A thin steel jaw that locates microscope slides hangs from a flat spring leaf. This part joins the two and sets their distance. Heights are from the jaw's underside.

- The jaw is hard stainless sheet, 1 mm thick, with a 3 mm hole countersunk at 90 degrees to 4 mm on the underside. The part is fixed there for good.
- The jaw glides 0.2 mm above a painted plate, so nothing may stand out below it.
- The leaf lies at 3 mm and is 0.8 mm thick and 9 mm wide. An M1.6 x 3 screw comes down through it and must be removable.
- A hand may press on the joint with 20 N.
- The place is wiped clean.
- Two per stage, 4,000 a year.

The leaf's height less the jaw's thickness gives a body 2 mm high. I make it 5 mm in diameter: a stable seat for the leaf that stays inside its 9 mm width. Pressed with 20 N, its 17.6 mm² ring sees about 1 MPa.

Below the body a 2.96 mm peg goes through the jaw and is riveted into the countersink, flush with the underside. A nut or a screw head there would scrape the plate. The model shows the peg riveted; it is turned straight and about 1.3 mm long, and the 0.3 mm that stands out below the jaw fills the countersink.

The M1.6 thread runs right through. The jaw alone is too thin to hold a screw well; here 3 - 0.8 = 2.2 mm of the screw engages, and its end stays 0.8 mm above the underside. The peg keeps a wall of 0.68 mm round the thread.

It is turned from 304 stainless bar, which rivets without cracking and needs no plating.

The model, in OpenSCAD:

```openscad
// Standoff, as riveted. z = 0 is the jaw's upper face, 1 mm above its underside.

$fn = 96;

PLAY = 0.04;
JAW_T = 1;
STANDOFF_D = 5;
LEAF_Z = 3; // the leaf lies on two standoffs that are riveted into the jaw
PEG_HOLE = 3; // the jaw's hole
RIVET_D = 4; // and its countersink
PEG_D = PEG_HOLE - PLAY;
RIVET_PROFILE = [[RIVET_D, -JAW_T], [PEG_D, (RIVET_D - PEG_D) / 2 - JAW_T]]; // a peg, riveted flush into its countersink
STANDOFF_H = LEAF_Z - JAW_T;
STANDOFF_PROFILE = [[PEG_D, 0], [STANDOFF_D, 0], [STANDOFF_D, STANDOFF_H], [1.6, STANDOFF_H]];
profile = concat([[1.6, -JAW_T]], RIVET_PROFILE, STANDOFF_PROFILE);

rotate_extrude()
    polygon([for (p = profile) [p[0] / 2, p[1]]]);
```
